We need 400 lead screws a year for a laboratory syringe pump. A belt turns the screw at up to 45 rpm, and a half nut on it drives the pusher.

Measure x from the face of the thrust bearing's washer, positive toward the pulley.

- **Thrust washer:** bore 6 mm, outside 13.8 mm. It takes 300 N in normal work and about 540 N at a stall, toward the pulley.
- **Bushes:** bore 6 mm, at x 5 to 11 and x −183 to −177. The second is flush with a fixed block's face; its hole ends at −184.
- **Pulley:** bore 6 mm, x 11 to 31, in a pocket that ends at 31.5. Two M4 set screws at x 14.6, 90° apart. Stall torque 540 N·mm; belt pull 50 N at x 24.6.
- **Half nut:** 3/8-24, single start, 29° flanks, working from x −163 to −10.

Syringes leak onto it, and users wipe with ethanol. It is lightly greased.

Thrust, torque and belt pull all meet at the pulley end, so that end sets the shape. The screw is turned from stainless 303, which cuts freely and stands leaks and ethanol; the flat is milled afterwards.

The threaded part is 9.525 mm across and 176.5 mm long. It covers the nut's whole travel and ends 0.5 mm short of the fixed block, so it doesn't rub there. The last 2 mm before the thrust face stay unthreaded, which gives the washer a complete shoulder. At a stall that shoulder carries 540 N / 43 mm² = 13 MPa.

Both journals are 5.97 mm, for 0.03 mm of play in the 6 mm bores. The long one reaches x = 28, so 17 mm of it sits in the pulley.

A flat 6 mm long and 0.5 mm deep takes one set screw, so the pulley can't turn on the shaft. Counting only a 5.47 mm round core there, the belt bends it with 50 × 13 / 16.1 = 40 MPa, and the stall torque adds 540 / 32.1 = 17 MPa of shear. Both are low for this steel.

The part in CadQuery (millimetres):

```python
"""Lead screw. Origin: the thrust shoulder; z runs toward the pulley."""

import cadquery as cq

HOLDER_X = 66
DRIVE_X = 245
POCKET_FROM = 9
BEARING_OUT = 2
SCREW_D = 9.525
SCREW_L = DRIVE_X - BEARING_OUT - HOLDER_X - 0.5
THREAD_CHAMFER = 0.8
JOURNAL_CHAMFER = 0.5
JOURNAL_D, JOURNAL_TAIL, JOURNAL_DRIVE, FLAT_DEPTH, FLAT_L = 5.97, 6.5, 28, 0.5, 6
PULLEY_X = DRIVE_X + POCKET_FROM + 0.05
HUB_L = 7
FLAT_AT = PULLEY_X + HUB_L / 2 - DRIVE_X + BEARING_OUT

thread = (
    cq.Workplane("XY")
    .circle(SCREW_D / 2)
    .extrude(-SCREW_L)
    .faces("<Z")
    .edges()
    .chamfer(THREAD_CHAMFER)
)

journal = (
    cq.Workplane("XY", origin=(0, 0, -SCREW_L - JOURNAL_TAIL))
    .circle(JOURNAL_D / 2)
    .extrude(JOURNAL_DRIVE + SCREW_L + JOURNAL_TAIL)
    .faces("<Z or >Z")
    .edges()
    .chamfer(JOURNAL_CHAMFER)
)

flat = (
    cq.Workplane("XY")
    .box(JOURNAL_D, 1, FLAT_L, centered=(True, False, True))
    .translate((0, FLAT_DEPTH - JOURNAL_D / 2 - 1, FLAT_AT))
)

result = thread.union(journal).cut(flat)
```
